A laser welding head blows a thin, flat sheet of compressed air across its beam to turn fume aside. The piece that forms the sheet plugs into a window in the side of a brass block.

- Window: 29 mm wide, 12 mm high, corner radius 4.5 mm, running straight through.
- A 16 mm beam bore crosses the window, its axis 28 mm behind the block's face.
- Two M4 threads in that face: ±11 mm sideways, 11 mm above the window's middle.
- The block's top edge is 18 mm above the window's middle.
- Supply: a G1/8 push-in fitting with a 6 mm long thread and a 4.5 mm bore.
- The sheet must cover the whole beam bore and waste little air.
- The piece must come out for cleaning.

Yearly need: 300.

A gap of 0.2 mm is hard to cut as a slot, so I let two pieces form it. The tongue is 0.14 mm smaller than the window, which leaves 0.07 mm under it when it stands at mid-height. A 0.13 mm step milled in its lower lip would make up the rest. But nothing holds the tongue at that height: the screws have 0.25 mm of play each way in their holes, so it can lie 0.07 mm low or high, and with that step the slit would come out anywhere from 0.13 to 0.27 mm. So the step is the full 0.2 mm deep, from the tongue's lower face. The tongue is pressed down on the window's floor while its screws are tightened, and the step alone sets the slit.

Behind the lip a pocket 20 mm wide spreads the air over more than the 16 mm beam bore. Over that width the slit has 20 × 0.2 = 4 mm², against 15.9 mm² in the fitting. The slit is the narrowest place, so pressure builds evenly behind it.

The tongue is 17 mm long and ends 3 mm short of the beam bore. Because it slides in with play, the 8 mm flange always seats on the block's face, and that fixes the depth. The flange holds the G1/8 thread and two 4.5 mm screw holes.

It is milled from brass bar. The tongue's lower face, pocket and step are cut in one set-up, so the step keeps its depth.

The model, in build123d:

```python
"""Air jet. The origin is the window's middle on the block's face; z points out of the block, and y points down."""

import math
from collections import namedtuple
from build123d import *

LEAD_IN = 0.5
DOWEL_FLOAT = 0.3  # the second dowel of a pair has so much room in its slot, toward the first and away from it
PIPE = 9.73  # G1/8
PITCH = {3: 0.5, 4: 0.7, 5: 0.8, 6: 1, 8: 1.25, PIPE: 0.907, 10: 1.5, 12: 1.75, 14: 2, 16: 2, 33: 2}
CLEAR = {3: 3.4, 4: 4.5, 5: 5.5, 6: 6.6, 8: 9, 10: 11, 12: 13.5, 14: 15.5, 16: 18}
CENTRE = ((0, 0),)
CUT = Mode.SUBTRACT


def top(z, x=0, y=0):
    return Plane((x, y, z), (1, 0, 0), (0, 0, 1))


def far(y, x=0, z=0):
    return Plane((x, y, z), (1, 0, 0), (0, 1, 0))


def square_of(w, h=None):
    return [(a * w / 2, b * (h or w) / 2) for a, b in ((1, 1), (-1, 1), (-1, -1), (1, -1))]


def outline(corners, radius=0):
    """A polygon of (u, v) or (u, v, corner radius)."""
    if sum(a[0] * b[1] - a[1] * b[0] for a, b in zip(corners, [*corners[1:], corners[0]])) < 0:
        corners = corners[::-1]
    points, turns = [Vector(*c[:2]) for c in corners], []
    for corner, before, p, after in zip(corners, [points[-1], *points], points, [*points[1:], points[0]]):
        r, a, b = corner[2] if len(corner) > 2 else radius, (before - p).normalized(), (after - p).normalized()
        half = math.radians(a.get_angle(b)) / 2
        turns.append([p + a * r / math.tan(half), p + (a + b).normalized() * (r / math.sin(half) - r), p + b * r / math.tan(half)] if r else [p])
    edges = []
    for turn, following in zip(turns, [*turns[1:], turns[0]]):
        edges += [Edge.make_three_point_arc(*turn)] if len(turn) > 1 else []
        edges += [Edge.make_line(turn[-1], following[0])] if (following[0] - turn[-1]).length > 1e-6 else []
    return Face(Wire(edges))


def panel(u0, u1, v0, v1, radius=0):
    return outline([(u0, v0), (u1, v0), (u1, v1), (u0, v1)], radius)


def stadium(u0, u1, r):
    with BuildSketch() as sketch:
        with Locations(((u0 + u1) / 2, 0)):
            SlotCenterToCenter(u1 - u0, 2 * r)
    return sketch.sketch.face()


def prism(plane, face, z0, z1, mode=Mode.ADD, draft=0):
    """Extrudes a face from z0 to z1 over a plane."""
    extrude(plane.offset(z0) * face, abs(z1 - z0), plane.z_dir * (z1 - z0), taper=draft, mode=mode)


def disc(plane, d, z0, z1, mode=Mode.ADD, at=CENTRE):
    with Locations(plane.offset(z0)), Locations(*at):
        Cylinder(d / 2, z1 - z0, align=(Align.CENTER, Align.CENTER, Align.MIN), mode=mode)


Holes = namedtuple("Holes", "name kind face d depth at fine", defaults=[CENTRE, 0])


def pitch_of(h):
    return h.fine or PITCH[h.d]


def dowel_slots(h):
    return [Pos(*at) * stadium(-DOWEL_FLOAT, DOWEL_FLOAT, h.d / 2) for at in h.at]


def machine(table):
    """Cuts a piece's hole table."""
    for h in table:
        if h.kind == "slot":
            for slot in dowel_slots(h):
                prism(h.face, slot, -h.depth, 0, CUT)
            continue
        disc(h.face, h.d, -h.depth, 0, CUT, h.at)
        if h.kind == "tap":
            disc(h.face, round(h.d - pitch_of(h), 1), -h.depth - 2 * pitch_of(h), 0, CUT, h.at)
        if h.kind == "way":
            with Locations(-h.face.offset(-h.depth)):
                Cone(h.d / 2, 0, 0.3 * h.d, align=(Align.CENTER, Align.CENTER, Align.MIN), mode=CUT)
        if h.kind in ("seat", "mouth", "sink"):
            lead = 0.53 * h.d if h.kind == "sink" else LEAD_IN
            with Locations(h.face), Locations(*h.at):
                Cone(h.d / 2, h.d / 2 + lead, lead, align=(Align.CENTER, Align.CENTER, Align.MAX), mode=CUT)


JET_SCREWS = [(-11, -11), (11, -11)]


def knife_slot(play=0):
    return outline(square_of(29 - play, 12 - play), 4.5 - play / 2)  # round corners


JET_T, JET_TONGUE, JET_SLIT, JET_PLENUM, JET_PLENUM_Z = 8, 17, (20, 0.2), 9, -9
JET_PLAY = 0.14  # comes off the tongue, so that the flange always seats
JET_STEP = JET_SLIT[1]  # the whole slit: the tongue is pressed down on the window's floor, half the play lower than drawn
JET_LIP = far((12 - JET_PLAY) / 2, 0, JET_PLENUM_Z)
AIR_JET_HOLES = [
    Holes("air port", "tap", top(JET_T), PIPE, 7.5),
    Holes("air way", "drill", top(JET_T), 5, JET_T - JET_PLENUM_Z),
    Holes("screw holes", "drill", top(JET_T), CLEAR[4], JET_T, JET_SCREWS),
]


def jet_outlines():
    """The flange, the tongue and the plenum."""
    return panel(-18, 18, -16, 9, 3), knife_slot(JET_PLAY), outline(square_of(JET_SLIT[0], 8), 2.5)


(flange, tongue, plenum), width = jet_outlines(), JET_SLIT[0]
with BuildPart() as jet:
    prism(Plane.XY, flange, 0, JET_T)
    prism(Plane.XY, tongue, -JET_TONGUE, 0)
    prism(JET_LIP, plenum, -JET_PLENUM, 0, CUT)
    prism(JET_LIP, panel(-width, width, 0, JET_TONGUE), -JET_STEP, 0, CUT)
    machine(AIR_JET_HOLES)

result = jet.part
```
